This sleeve does three jobs behind the piston of a clamp cylinder: it holds the piston on its rod, closes off the air that cushions the end of the stroke, and shows a proximity switch that the end is reached. Measured from the piston's rear face, the rod's M12 tail stands out 16 mm. At the end of the stroke the sleeve must fill a floating seal ring of 22 mm bore, whose lip is 3.7 mm from that face, inside a chamber 25 mm wide and 29 mm deep, with the 12.7 mm switch probe centred at 13 mm and ending 12 mm off the axis. It is tightened from behind to 45 N m; 2,400 a year.

One turned piece can be nut and plunger at once: 22 mm outside, 20 mm long and threaded M12 right through. Steel gives the switch its full range, and 11SMnPb30 cuts quickly; zinc keeps rust away.

The last 4 mm taper by 1 mm in radius, so the sleeve finds the floating ring and closes it gradually. From there on, its full diameter seals over the last 12 mm of stroke. At the end 16 mm of full diameter lie along the chamber, 1 mm from the probe.

A hexagon would break the sealing surface, so a slot across the end takes the driver, 3 mm wide and 2.5 mm deep. The rod's tail ends 4 mm short of the end face and leaves the slot free. At 45 N m each side of the slot takes about 2.8 kN on 10 mm², some 280 MPa, so the driver must fill it.

CAD program (FreeCAD, mm):

```python
"""Rear sleeve. Threaded M12 and slotted for a driver: it is also the piston's lock nut."""

import FreeCAD as App
import Part
from FreeCAD import Vector

M12 = (12, 1.75, 10.2)
LEAD_IN = 0.4                         # chamfer at the mouths of holes
SLEEVE_D, SLEEVE_L, SLEEVE_EDGE, SLEEVE_LEAD, SLEEVE_SLOT = 22, 20, 0.3, (1, 4), (3, 2.5)


def section(*points):
    """Half section (radius, z) of a round piece."""
    corners = [Vector(x, 0, z) for x, z in points]
    return Part.Face(Part.makePolygon(corners + corners[:1]))


def cushion_sleeve(bore):
    """z = 0 lies on the piston; the far end tapers into the cushion ring."""
    r, (taper, lead) = SLEEVE_D / 2, SLEEVE_LEAD
    profile = section(
        (bore / 2 + LEAD_IN, 0),
        (r - SLEEVE_EDGE, 0),
        (r, SLEEVE_EDGE),
        (r, SLEEVE_L - lead),
        (r - taper, SLEEVE_L),
        (bore / 2, SLEEVE_L),
        (bore / 2, LEAD_IN),
    )
    return profile.revolve(Vector(0, 0, 0), Vector(0, 0, 1), 360)


width, depth = SLEEVE_SLOT
sleeve = cushion_sleeve(M12[0])
slot = Part.makeBox(2 * SLEEVE_D, width, depth, Vector(-SLEEVE_D, -width / 2, SLEEVE_L - depth))

result = sleeve.cut(slot)
Part.show(result)
```
